- During launch this piece holds a folded boom off the side of a space probe.
- Datum: the back face of a solar facet 25 mm thick, through which the piece passes. The boom's rod, 20 mm across, lies parallel to the facet with its axis 110 mm out.
- A rubber washer, 11.5 x 19 x 3 mm, lies under the rod and is squeezed by 0.5.
- An 11 mm key turns inside this piece and pulls the rod down with 300 N.
- The key's actuator seats 12 mm behind the facet: flange 44 mm, pilot 16 x 8 mm, two M3 x 10 screws through 3 mm on radius 16. One 4 mm dowel, on the same radius along the rod, sets the angle of actuator, cradle and facet.
- Side load from the boom: 85 N.
- Four a year.

A key that turns on the piece's own axis makes this a lathe job, with one milled cut. I use 6061-T6 bar. The column is 20 mm across, so it takes only a small hole from the facet. Its 44 mm flange, 12 mm thick, bears on the facet's back, where bonding can spread the load, and matches the actuator's.

Sideways, 85 N at 110 mm makes 9.4 N m. With an 11.1 mm bore for the key the column sees about 13 MPa. The 300 N of preload runs from the key through the actuator's seat into the column, and never reaches the facet.

The saddle is a trough of 12.5 mm radius: the rod's 10 plus 2.5 of squeezed rubber. Its sides rise 4.5 mm above its bottom, which keeps the rod from rolling out. M3 threads 8.5 mm deep fit in the flange without breaking through, and the dowel's hole is reamed right through it, so that one pin sets all three parts.

CAD program (FreeCAD, mm):

```python
"""Cradle. It is bonded through its facet, with its flange on the facet's back, at z = 0; y runs along the stowed rod."""

import FreeCAD as App
import Part
from FreeCAD import Vector

PITCH = {2.5: 0.45, 3: 0.5, 4: 0.7, 5: 0.8, 6: 1, 6.35: 0.706, 8: 1.25, 10: 1, 12: 1.75, 16: 1}  # M10 and M16 are fine; 6.35 is an SMA jack's 1/4-36 UNS
DOWEL_D = 4
WALL = 830
HINGE_R = 940
BOOM_L = 1210
BOOM_ROD = (20, 2.5, 505, BOOM_L + 2)
CRADLE_D = 20
SADDLE = HINGE_R - WALL
PAD, PAD_SQUEEZE = (11.5, 19, 3), 0.5  # bore, outside, thickness
TROUGH_R, CRADLE_TOP = BOOM_ROD[0] / 2 + PAD[2] - PAD_SQUEEZE, SADDLE - 8
RELEASE_PILOT = (16, 8)
RELEASE_FLANGE = (44, 3)
RELEASE_SEAT = -12
RELEASE_SCREW_R = 16
RELEASE_SCREWS, CRADLE_DOWEL = [(-RELEASE_SCREW_R, 0), (RELEASE_SCREW_R, 0)], (0, RELEASE_SCREW_R)
CRADLE = [(RELEASE_PILOT[0] / 2, RELEASE_SEAT, 0.5), (RELEASE_FLANGE[0] / 2, RELEASE_SEAT, 0.5), (RELEASE_FLANGE[0] / 2, 0), (CRADLE_D / 2, 0), (CRADLE_D / 2, CRADLE_TOP),
          (5.55, CRADLE_TOP, 0.5), (5.55, -3.5), (RELEASE_PILOT[0] / 2, -3.5)]


def section(outline):
    """Half the section of a turned piece, with its chamfers."""
    corners = [Vector(point[0], 0, point[1]) for point in outline]
    points = []
    for i, corner in enumerate(corners):
        if len(outline[i]) == 3:
            size = outline[i][2]
            for neighbour in (corners[i - 1], corners[(i + 1) % len(corners)]):
                points.append(corner + (neighbour - corner).normalize() * size)
        else:
            points.append(corner)
    return Part.Face(Part.makePolygon(points + points[:1]))


def drill(shape, places, d, depth, direction):
    """Holes that go in along the direction from each place."""
    return shape.cut([Part.makeCylinder(d / 2, depth, place, direction) for place in places])


def tap(shape, places, d, depth, direction):
    """Blind threads, drilled three pitches deeper."""
    shape = drill(shape, places, d, depth, direction)
    return drill(shape, places, round(d - PITCH[d], 2), depth + 3 * PITCH[d], direction)


cradle = section(CRADLE).revolve(Vector(0, 0, 0), Vector(0, 0, 1), 360)
cradle = tap(cradle, [Vector(x, y, RELEASE_SEAT) for x, y in RELEASE_SCREWS], 3, 8.5, Vector(0, 0, 1))
cradle = drill(cradle, [Vector(*CRADLE_DOWEL, 0)], DOWEL_D, -RELEASE_SEAT, Vector(0, 0, -1))
cradle = drill(cradle, [Vector(0, CRADLE_D, SADDLE)], 2 * TROUGH_R, 2 * CRADLE_D, Vector(0, -1, 0))

result = cradle.removeSplitter()
Part.show(result)
```
